Flat white walls look bare on an exhibit rover, so raised plates with rows of rivet heads dress them. This is the rear plate on each side. Positions are from the side frame's pivot, x forward and z up.

- Backing: a white ABS panel, from x = -357 to a seam that stands at x = -13 above the pivot and further forward below it, and from z = -146 to 56. It is drilled to match this plate.
- Four M3 screws pass through plate and panel into the frame at (-317, 15), (-77, 15), (-317, -113) and (-167, -113).
- The pivot carries a 42 mm flange.
- A triangular plate ahead has its near edge from (-93, -129) to (2, -16).
- The swinging side frame passes 12 mm outside the panel.
- Dummy rivets: 2.5 mm shank, 5 mm head, glued.
- No load; seen from 2 m; 20 a year.

Nothing loads this plate, so appearance and cheap repetition decide it. It is laser-cut from white ABS sheet, like the panel behind, so colour and glue match. A thickness of 2 mm throws a visible edge and leaves 10 mm to the swinging frame.

The outline is 306 x 160 mm with one corner cut away. The cut edge runs nearly parallel to the triangular plate, about 14 mm from it, so the two read as a pattern. The front edge stops 23 mm behind the pivot, just clear of the flange. Corners have a 9 mm radius.

Twenty-five holes follow the outline, mostly at a pitch of 30 to 32 mm. Four are 3.4 mm for the real screws, which sit in the same rows as the 21 dummy rivets and so pass for rivets themselves. Rivet holes are 2.6 mm, a sliding fit for the glue.

The part in CadQuery (millimetres):

```python
"""Long side plate. Here x points forward and y up, and the side frame's pivot lies at (49, 331)."""

import cadquery as cq

CLEAR = {2.5: 2.9, 3: 3.4, 4: 4.5, 5: 5.5}
PLATE = 2
RIVET_HOLE = 2.6
RAIL_Z = 218
LONG_RAIL_Z = 346
SIDE_SCREWS_A = [(-268, LONG_RAIL_Z), (-28, LONG_RAIL_Z), (-268, RAIL_Z), (-118, RAIL_Z)]
PLATE_A = [(-280, 202), (-62, 202), (26, 308), (26, 362), (-280, 362)]
DOTS_A = ([(-268 + 30 * i, LONG_RAIL_Z) for i in range(10)] + [(-268, RAIL_Z + 32 * i) for i in range(4)]
          + [(-238 + 30 * i, RAIL_Z) for i in range(6)] + [(-68 + 20 * i, RAIL_Z + 24 * i) for i in range(5)])
PLATE_R = 9

rivets = [p for p in DOTS_A if p not in SIDE_SCREWS_A]

result = (
    cq.Workplane("XY")
    .polyline(PLATE_A)
    .close()
    .extrude(PLATE)
    .edges("|Z")
    .fillet(PLATE_R)
    .faces(">Z")
    .workplane(origin=(0, 0, 0))
    .pushPoints(SIDE_SCREWS_A)
    .hole(CLEAR[3])
    .faces(">Z")
    .workplane(origin=(0, 0, 0))
    .pushPoints(rivets)
    .hole(RIVET_HOLE)
)
```
